This glossy cover closes the top of a robotic mower and carries the owner's controls. Datum: ground under the axle's middle; x left, y to the tail, z up.

- Sits in a rounded opening up to 270 wide, y -85 to 332, on a ledge at z 223; on the right the opening has a round bay about the dial's shaft, 95 in radius at the ledge and wider above, which reaches x -156. Six 3.9 mm screws from below at (±62, -62), (±112, 158), (±74, 298).
- A dial shaft passes at (-61, 54); a light ring 196 across surrounds it at z 256, its circuit potted inside. The dial's cover stands at the same height on four posts 62 from the shaft, at 45° to the axes, each held by a 3.9 mm screw from below.
- Display bezel 66 x 62 x 1.5 at (84, 32), seat at z 245; its board lies at z 231, potted from below. It frames a screen 54 x 29 at (84, 43) and three keys 13 square, 19.5 apart, the middle one at (84, 14).
- Stop cap 58 x 38 at (82, 89), on two 7.8 mm posts 34 apart; travels 4, lands at z 238, takes 200 N.
- Loudspeaker at (20, -42).
- Right wheel reaches z 245 between x -188 and -152.
- Satellite antenna below: no metal.
- Sun and rain; 150,000 a year.

Sun and gloss point to ASA, moulded against a polished cavity and given a clear hard coat. It also lets the satellite signal through. The wall is 2.5 mm.

The dome is broken by a level deck at z 245 for display and stop cap, and by a round turret at z 256 for the dial and its light. On the turret a low dam keeps the light board's resin in place. Under the deck a 1.2 mm wall follows the display board's outline and makes a tray with it, which is filled with resin.

The stop cap has its own well. Two guides 25 mm long keep it from tilting when it is struck at one end, and two 3 mm holes drain the well. The cap lands on the well's floor, so the press doesn't reach the board.

Twenty-two slanted slots let the loudspeaker out. A relief over the right wheel leaves 3.5 mm above its lugs.

CAD program (CadQuery, mm):

```python
"""Top panel."""

import math
import cadquery as cq

WHEEL_R = 122.5  # over the lugs; also the height of the axle
TRACK = 340
DIAL = (-61, 54)
WALL = 3.5
THIN = 2.5
DRAFT = 1
FINE_DRAFT = 0.6  # ribs, bosses and bores
SHUT_OFF = 3.5  # lean of a window's edge where the mould's halves shut on each other
ROOT_R = 0.8  # at the root of a rib or boss; between two walls the radius is half the wall
BIG = (3.9, 3.1, 4.4, 8.4)
SMALL = (2.9, 2.3, 3.3, 6.2)
OPENING = [(0, -85, 229), (42, -85, 229), (82, -82, 230), (112, -67, 232), (129, -38, 234), (134, -3, 236), (136, 41, 237), (135, 88, 239),
           (132, 141, 240), (125, 196, 240), (115, 250, 239), (102, 296, 238), (78, 323, 237), (39, 331, 237), (0, 332, 237)]
LEDGE_Z = 223
PANEL_FOOT_Z, PANEL_GAP = 225, 1
SHOULDER_IN = [14, 14, 14, 13, 12, 11, 10, 10, 10, 10, 12, 21, 32, 37, 38]
TOE = (0.65, 0.12)  # the cove between the rim and the plateau: how far in and how far up it lies, as shares of the shoulder
DOME_Z, DOME_Y, DOME_FALL, DOME_ROLL = 264, 240, 23, 7  # the crown; its fall 300 along and 120 across
DECK_Z, DECK_X, DECK_Y, DECK_R = 245, (-20, 118), (-40, 134), 18
PLINTH_X, PLINTH_Y, PLINTH_R = (22, 117), (-26, 40), 14  # carries the deck on where the dome falls away
TURRET_R, TURRET_Z = 94, 256
VENT_COUNT, VENT_PITCH, VENT_WIDTH, VENT_LENGTH, VENT_Y, VENT_SLANT = 22, 4.2, 1.9, 12, -74.5, 25
PANEL_POSTS = [(62, -62), (112, 158), (74, 298)]
DISPLAY, DISPLAY_SIZE, DISPLAY_R = (84, 32), (66, 62), 10
SCREEN_Y, SCREEN_SIZE = 43, (54, 29)
KEY_Y, KEY_PITCH, KEY_SIZE = 14, 19.5, 13
KEYPAD_SIZE = (59, 20)
FOIL = 1.5
STOP = (82, 89)
STOP_SIZE = (58, 38)
STOP_R = 9
STOP_FLOOR = 238
STOP_POST_X = 17
STOP_POST_D = 7.8
STOP_GUIDE_Z, STOP_GUIDE_D, STOP_PLAY = (226, 251), 12, 0.4  # greased, and long enough for a blow on the cap's end
STOP_DRAIN = (21, 12)  # beside the board's tongue
DISPLAY_BOARD_Z = 231
DISPLAY_SCREWS = [(54, -5), (98, -5), (54, 28), (114, 28), (54, 64), (114, 64)]
DISPLAY_BOARD = [(-35, -42), (20, -42), (20, -34), (35, -34), (35, 37), (5, 37), (5, 64), (-9, 64), (-9, 37), (-35, 37)]  # from the display's centre; its tongue lies under the stop cap
TRAY_WALL = 1.2
TRAY_GAP = 0.3
TRAY_LEDGE = 0.6
SOUNDER = (20, -42)
SOUNDER_Z = 230
SOUNDER_BOLT = 15.5
COVER_POST_R = 62
LED_SCREW_R = 78
LED_BOARD_Z = TURRET_Z + 0.6
DAM_R, LIGHT_RESIN_Z = (71, 73), 262  # the light board lies in milky resin between a dam and the ring
TREAD_HALF = 18
BOARD = 1.6
X = cq.Vector(1, 0, 0)
Z = cq.Vector(0, 0, 1)


def slope(angle):
    return math.tan(math.radians(angle))


def polar(r, angle, centre=(0, 0)):
    return (centre[0] + r * math.cos(math.radians(angle)), centre[1] + r * math.sin(math.radians(angle)))


def pairs(places):
    """Each place on the left, and its twin on the right."""
    return [(side * p[0], *p[1:]) for p in places for side in (1, -1)]


def ring_of(r, count, start=0, centre=(0, 0)):
    return [polar(r, start + 360 * k / count, centre) for k in range(count)]


KEYS = [(DISPLAY[0] + k * KEY_PITCH, KEY_Y) for k in (-1, 0, 1)]
STOP_POSTS = [(STOP[0] + side * STOP_POST_X, STOP[1]) for side in (1, -1)]
SOUNDER_SCREWS = ring_of(SOUNDER_BOLT, 2, 0, SOUNDER)
LED_SCREWS = ring_of(LED_SCREW_R, 3, 90, DIAL)


def vectors(points):
    return [cq.Vector(*p) for p in points]


def peg(at, way, d, length, draft=FINE_DRAFT):
    """A drafted round, d across at its start; it narrows along way, or widens if the draft is negative."""
    at = cq.Vector(*at)
    if draft:
        return cq.Solid.makeCone(d / 2, d / 2 - length * slope(draft), length, at, way)
    return cq.Solid.makeCylinder(d / 2, length, at, way)


def pegs(places, z, way, d, length, draft=FINE_DRAFT):
    """The same peg at each place."""
    return cq.Workplane().newObject([peg((*p, z), way, d, length, draft) for p in places])


def outline(points, radii=0):
    """A closed polygon in the XY plane with rounded corners."""
    radii = radii if isinstance(radii, (list, tuple)) else [radii] * len(points)
    points, corners = vectors(points), []
    for k, (p, r) in enumerate(zip(points, radii)):
        a, b = (points[k - 1] - p).normalized(), (points[(k + 1) % len(points)] - p).normalized()
        half = a.getAngle(b) / 2
        corners.append((p + a * (r / math.tan(half)), p + (a + b).normalized() * (r / math.sin(half) - r), p + b * (r / math.tan(half))) if r else (p, p, p))
    edges = []
    for k, corner in enumerate(corners):
        edges += [cq.Edge.makeThreePointArc(*corner)] if radii[k] else []
        edges.append(cq.Edge.makeLine(corner[2], corners[(k + 1) % len(corners)][0]))
    return cq.Wire.assembleEdges(edges)


def widened(points, by):
    """A polygon that runs anticlockwise, with each side moved outward."""
    points = vectors(points)
    normals = [(b - a).cross(Z).normalized() for a, b in zip(points, points[1:] + points[:1])]
    return [(p + (m + n) * (by / (1 + m.dot(n)))).toTuple()[:2] for p, m, n in zip(points, normals[-1:] + normals, normals)]


def oblong(size, r, grow=0, centre=(0, 0)):
    w, h = size[0] / 2 + grow, size[1] / 2 + grow
    return outline([(centre[0] + i * w, centre[1] + j * h) for i, j in ((1, -1), (1, 1), (-1, 1), (-1, -1))], max(r + grow, 0.3) if r else 0)


def stack(shape, levels):
    """A solid through levels of (height, growth) of the outline shape(growth)."""
    return cq.Solid.makeLoft([shape(grow).moved(cq.Location(cq.Vector(0, 0, z))) for z, grow in levels], True)


def pad(centre, size, r, z0, z1, grow=0, draft=DRAFT):
    """A drafted block with rounded corners, of its size at z0; it narrows toward z1."""
    return stack(lambda g: oblong(size, r, g, centre), [(z0, grow), (z1, grow - abs(z1 - z0) * slope(draft))])


def inside_corners(part, edges=None):
    """The edges at which two faces of a part meet in a sharp inside corner: all, or those among the given ones."""
    sides = {}
    for face in part.Faces():
        for edge in face.Edges():
            sides.setdefault(edge.hashCode(), []).append(face)
    corners = []
    for edge in part.Edges() if edges is None else edges:
        pair = sides[edge.hashCode()]
        if len(pair) == 2:
            middle = edge.positionAt(0.5)
            a, b = (face.normalAt(middle) for face in pair)
            # a step out of one face and into the other stays in the material only at an inside corner
            if a.cross(b).Length > 0.5 and part.isInside(middle + (a - b) * 0.01):
                corners.append(edge)
    return corners


def roots(panel, longer=0):
    """The inside corners that the last feature has left."""
    before = {edge.hashCode() for edge in panel.end().val().Edges()}
    return inside_corners(panel.val(), [edge for edge in panel.val().Edges() if edge.hashCode() not in before and edge.Length() > longer])


def rounded(solid, r, end=">Z"):
    """A solid with the edges of its face at that end rounded."""
    return cq.Workplane(obj=solid).faces(end).edges().fillet(r).solids().val()


def flipped(p):
    return cq.Vector(-p.x, p.y, p.z)


def ends(ring):
    return [flipped(ring[1]), *ring, flipped(ring[-2])]


def refined(ring):
    """The same spline with twice the control points."""
    p = ends(ring)
    return [q for a, b, c in zip(p, p[1:], p[2:]) for q in ((a + b * 6 + c) * 0.125, (b + c) * 0.5)][:-1]


def tangents(ring):
    p = ends(ring)
    return [(c - a).normalized() for a, c in zip(p, p[2:])]


def outward(ring):
    return [cq.Vector(t.y, -t.x, 0).normalized() for t in tangents(ring)]


def spread(ring, by, z=None):
    return [cq.Vector(q.x, q.y, q.z if z is None else z) for q in (p + n * by for p, n in zip(ring, outward(ring)))]


def spline(ring):
    """The uniform cubic B-spline of a control ring."""
    p = ends(ring)
    points = [(a + b * 4 + c) * (1 / 6) for a, b, c in zip(p, p[1:], p[2:])]
    return cq.Edge.makeSpline(points, tangents=[(p[2] - p[0]) * 0.5, (p[-1] - p[-3]) * 0.5], parameters=list(range(len(ring))), scale=False)


def hoop(ring):
    return cq.Wire.assembleEdges([spline(ring), spline([flipped(p) for p in ring])])


def sweep_between(*controls, steps=4):
    """The rings of a Bezier blend from the first control ring to the last."""
    n = len(controls) - 1
    return [[sum((p * (math.comb(n, i) * t ** i * (1 - t) ** (n - i)) for i, p in enumerate(column)), cq.Vector()) for column in zip(*controls)] for t in (k / steps for k in range(steps + 1))]


def sunk(rings, depth):
    """The control rings of the surface that lies depth under that of the given ones, which run from its foot upward and inward."""
    legs = [[t.cross(b - a).normalized() for t, a, b in zip(tangents([(a + b) * 0.5 for a, b in zip(low, high)]), low, high)] for low, high in zip(rings, rings[1:])]
    legs = [legs[0], *legs, legs[-1]]
    return [[p - (m + n) * (depth / (1 + m.dot(n))) for p, m, n in zip(ring, before, after)] for ring, before, after in zip(rings, legs, legs[1:])]


def toward(ring, other, distance):
    return [p + (q - p).normalized() * distance for p, q in zip(ring, other)]


def skin(bands):
    """A solid of lofted bands of rings, closed by flat ends."""
    faces = [cq.Face.makeFromWires(hoop(ring)) for ring in (bands[0][0], bands[-1][-1])]
    for band in bands:
        left = cq.Solid.makeLoft([cq.Wire.assembleEdges([spline(ring)]) for ring in band], len(band) == 2).Faces()
        faces += [*left, *(face.mirror("YZ") for face in left)]
    return cq.Solid.makeSolid(cq.Shell.makeShell(faces))


def height_on(solid, x, y):
    line = cq.Edge.makeLine(cq.Vector(x, y, 0), cq.Vector(x, y, 300))
    return max(vertex.Z for vertex in line.intersect(solid).Vertices())


def dome_height(x, y):
    return DOME_Z - DOME_FALL * ((y - DOME_Y) / 300) ** 2 - DOME_ROLL * (x / 120) ** 2


def panel_form(depth, foot=PANEL_FOOT_Z):
    """The top panel's dome, depth under its outside: a flat rim, a cove, and the shoulder of the plateau."""
    opening, middle = vectors(OPENING), cq.Vector(0, DIAL[1], 0)
    on_dome = lambda ring, k=1: [cq.Vector(q.x, q.y, dome_height(q.x, q.y)) for q in (middle + (p - middle) * k for p in ring)]
    shoulder = on_dome(refined([p - n * d for p, n, d in zip(opening, outward(opening), SHOULDER_IN)]))
    edge = spread(refined(opening), -PANEL_GAP - 0.3)
    toe = [e + (s - e) * TOE[0] + Z * ((s.z - e.z) * (TOE[1] - TOE[0])) for e, s in zip(edge, shoulder)]
    inner = on_dome(spread(shoulder, -6))
    rings = [spread(edge, 0.3, PANEL_FOOT_Z), edge, toe, [(t + s) * 0.5 for t, s in zip(toe, shoulder)], shoulder, inner, *(on_dome(inner, k) for k in (0.8, 0.6, 0.4, 0.2, 0.08))]
    rings = sunk(rings, depth)
    rings[0] = [cq.Vector(p.x, p.y, foot) for p in rings[0]]
    rings[-1] = [cq.Vector(p.x, p.y, dome_height(0, DIAL[1]) - depth + (p.y - DIAL[1]) * slope(5)) for p in rings[-1]]
    edge_bands = [rings[0:2], sweep_between(*rings[1:4], steps=2)]
    if depth == THIN:  # the inside corner at its edge is blended
        heel, eave = toward(rings[1], rings[0], THIN / 2), toward(rings[1], rings[2], THIN / 2)
        edge_bands = [[rings[0], heel], sweep_between(heel, rings[1], eave, steps=2), sweep_between(eave, *rings[2:4], steps=2)]
    return skin([*edge_bands, sweep_between(*rings[3:6], steps=2), rings[5:]])


def panel_body(depth, foot):
    """Dome, control deck and turret, depth under their outside. The deck is sunk at the back and stands on a plinth at the front."""
    area = lambda x, y: ((sum(x) / 2, sum(y) / 2), (x[1] - x[0], y[1] - y[0]))
    plinth = pad(*area(PLINTH_X, PLINTH_Y), PLINTH_R, DECK_Z - depth, DECK_Z - depth - 10, grow=-depth * slope(30), draft=-30)
    deck = pad(*area(DECK_X, DECK_Y), DECK_R, DECK_Z - depth, DECK_Z + 25, grow=depth * slope(25), draft=-40)
    moat = peg((*DIAL, DECK_Z - depth), Z, 2 * (TURRET_R + 3 + depth * slope(30)), 28, -30)
    turret = peg((*DIAL, TURRET_Z - depth), -Z, 2 * (TURRET_R - depth), TURRET_Z - depth - foot, -DRAFT)
    if depth == THIN:
        turret = rounded(turret, THIN / 2)
    if depth == 0:
        deck, moat = (rounded(solid, THIN / 2, "<Z") for solid in (deck, moat))
    return panel_form(depth, foot).cut(deck).cut(moat).fuse(plinth).fuse(turret)


def tray_plan(grow):
    """The display board's outline, round the display's centre."""
    corners = vectors(DISPLAY_BOARD)
    turns = [math.copysign(1, (b - a).cross(c - b).z) for a, b, c in zip(corners[-1:] + corners, corners, corners[1:] + corners[:1])]
    return outline(widened(DISPLAY_BOARD, grow), [3 + grow * turn for turn in turns])


def tray_room(z0):
    """What the tray's wall encloses, from z0 up to its ledge."""
    ledge = DISPLAY_BOARD_Z + BOARD
    return stack(tray_plan, [(z0, TRAY_GAP + (ledge - z0) * slope(FINE_DRAFT)), (ledge, TRAY_GAP)])


def display_tray():
    """The tray's wall with its ledge, on a foot that lies in the deck and rounds both its roots."""
    lean, wall = (DECK_Z - PANEL_FOOT_Z) * slope(FINE_DRAFT), TRAY_GAP + TRAY_WALL
    above = rounded(stack(tray_plan, [(PANEL_FOOT_Z, lean / 2 - TRAY_LEDGE), (DECK_Z - THIN, -lean / 2 - TRAY_LEDGE)]), ROOT_R)
    middle = stack(tray_plan, [(DECK_Z - 2 * THIN, -2), (DECK_Z + THIN, -2.1)])
    tray = stack(tray_plan, [(PANEL_FOOT_Z, wall), (DECK_Z, wall + lean)]).fuse(stack(tray_plan, [(DECK_Z - THIN, wall + 1.1), (DECK_Z + THIN, wall + 1.2)]))
    return tray.fillet(ROOT_R, inside_corners(tray)).cut(tray_room(PANEL_FOOT_Z), above, middle).moved(cq.Location(cq.Vector(*DISPLAY)))


def wheel_room():
    """Keeps the turret clear of the right wheel."""
    top, side = 2 * WHEEL_R + 3.5, TREAD_HALF + 3 - TRACK / 2
    return peg((side + 10, 0, WHEEL_R), -X, 2 * (top - WHEEL_R), 30, 0).intersect(pad((side - 20, 0), (40, 2 * top), 0, top, LEDGE_Z - WALL, draft=-SHUT_OFF))


def vent_slots():
    foot = PANEL_FOOT_Z + 2
    slot = cq.Workplane().box(VENT_WIDTH, VENT_LENGTH, DECK_Z - foot, centered=(True, True, False)).rotate((0, 0, 0), (0, 0, 1), VENT_SLANT).val()
    return cq.Workplane(origin=(0, VENT_Y, foot)).rarray(VENT_PITCH, 1, VENT_COUNT, 1).eachpoint(lambda loc: slot.moved(loc), True)


under, board_top = DECK_Z - THIN, DISPLAY_BOARD_Z + BOARD
dome, inside = panel_form(0), cq.Workplane(obj=panel_body(THIN / 2, PANEL_FOOT_Z - 3))
posts = [(p, z, screw) for places, z, screw in ((pairs(PANEL_POSTS), LEDGE_Z, BIG), (SOUNDER_SCREWS, SOUNDER_Z, SMALL)) for p in places]

panel = cq.Workplane(obj=panel_body(0, PANEL_FOOT_Z).clean())
panel = panel.newObject([edge for edge in inside_corners(panel.val()) if edge.positionAt(0.5).x < DIAL[0] + TURRET_R]).fillet(THIN / 2)
panel = panel.union(pad(DISPLAY, DISPLAY_SIZE, DISPLAY_R, DECK_Z + FOIL, under - 3, grow=2, draft=-15))
panel = panel.cut(panel_body(THIN, PANEL_FOOT_Z - 1))
panel = panel.newObject([edge for edge in roots(panel, 50) if DECK_Y[1] <= edge.positionAt(0.5).y <= DOME_Y]).fillet(THIN / 2)

# Seat of the display's bezel, with the openings for screen and keys
panel = (
    panel
    .cut(pad(DISPLAY, DISPLAY_SIZE, DISPLAY_R, DECK_Z, DECK_Z + 10, grow=0.2, draft=-DRAFT))
    .cut(pad((DISPLAY[0], SCREEN_Y), SCREEN_SIZE, 3, under - 6, DECK_Z + 1, grow=-1.5, draft=0))
    .cut(cq.Workplane().newObject([pad(key, (KEY_SIZE, KEY_SIZE), 3, under - 6, DECK_Z + 1, grow=0.3, draft=0) for key in KEYS]))
    .cut(pad(KEYS[1], KEYPAD_SIZE, 4, under, under - 4, grow=0.3, draft=-DRAFT))  # the keypad's flat seat
)

# Well of the stop cap, with the board's tray, its collar, two guides and two drains
panel = panel.union(pad(STOP, STOP_SIZE, STOP_R, STOP_FLOOR - THIN, DECK_Z - 1, grow=0.5 + THIN, draft=-DRAFT))
panel = panel.newObject(roots(panel)).fillet(ROOT_R)
panel = (
    panel
    .union(inside.intersect(display_tray()))
    .union(pad(STOP, STOP_SIZE, STOP_R, DECK_Z + FOIL, DECK_Z - 1.5, grow=2.2, draft=-15))
    .cut(rounded(pad(STOP, STOP_SIZE, STOP_R, STOP_FLOOR, DECK_Z + 10, grow=0.5, draft=-DRAFT), 0.5, "<Z"))
    .union(pegs(STOP_POSTS, STOP_FLOOR - 1, -Z, STOP_GUIDE_D, STOP_FLOOR - 1 - STOP_GUIDE_Z[0]))
    .union(pegs(STOP_POSTS, STOP_FLOOR - 1, Z, STOP_GUIDE_D, STOP_GUIDE_Z[1] - STOP_FLOOR + 1))
    .cut(pegs(STOP_POSTS, STOP_GUIDE_Z[0], Z, STOP_POST_D + STOP_PLAY, STOP_GUIDE_Z[1] - STOP_GUIDE_Z[0], -FINE_DRAFT))
    .cut(pegs([(STOP[0] + side * STOP_DRAIN[0], STOP[1] + STOP_DRAIN[1]) for side in (1, -1)], STOP_FLOOR, -Z, 3, THIN, 0))
)

# Screw bosses
for p, z, screw in posts:
    panel = panel.union(inside.intersect(peg((*p, z), Z, screw[3], DOME_Z - z, -FINE_DRAFT)))
    if abs(p[0]) < TURRET_R:  # the outer pair runs into the shoulder
        panel = panel.newObject(roots(panel)).fillet(ROOT_R)
    panel = panel.cut(peg((*p, z), Z, screw[1], min(height_on(dome, *q) for q in ring_of(screw[1], 6, 0, p)) - THIN - 0.5 - z))
panel = panel.union(pegs(DISPLAY_SCREWS, board_top, Z, SMALL[3], under + 0.3 - board_top, -FINE_DRAFT))
panel = panel.cut(pegs(DISPLAY_SCREWS, board_top, Z, SMALL[1], under - 1 - board_top))

# Turret floor: dam and blind bosses of the light board, holes for the cover's screws, the dial's shaft and the lead
dam = (
    cq.Workplane("XZ", origin=(*DIAL, 0))
    .polyline([(DAM_R[0], TURRET_Z), (DAM_R[1], TURRET_Z), (DAM_R[1] - 0.1, LIGHT_RESIN_Z + 0.5), (DAM_R[0] + 0.1, LIGHT_RESIN_Z + 0.5)])
    .close()
    .revolve(360, (0, 0, 0), (0, 1, 0))
)
panel = panel.union(dam)
panel = panel.newObject(roots(panel)).fillet(ROOT_R)
panel = (
    panel
    .union(pegs(LED_SCREWS, LED_BOARD_Z, -Z, SMALL[3], 10.5))
    .cut(pegs(LED_SCREWS, LED_BOARD_Z, -Z, SMALL[1], 8.6, 0))
    .cut(pegs(ring_of(COVER_POST_R, 4, 45, DIAL), TURRET_Z, -Z, BIG[2], THIN, 0))
    .cut(peg((*DIAL, TURRET_Z), -Z, 96, THIN, 0))
    .cut(vent_slots())
    .cut(wheel_room())
)

result = panel
```
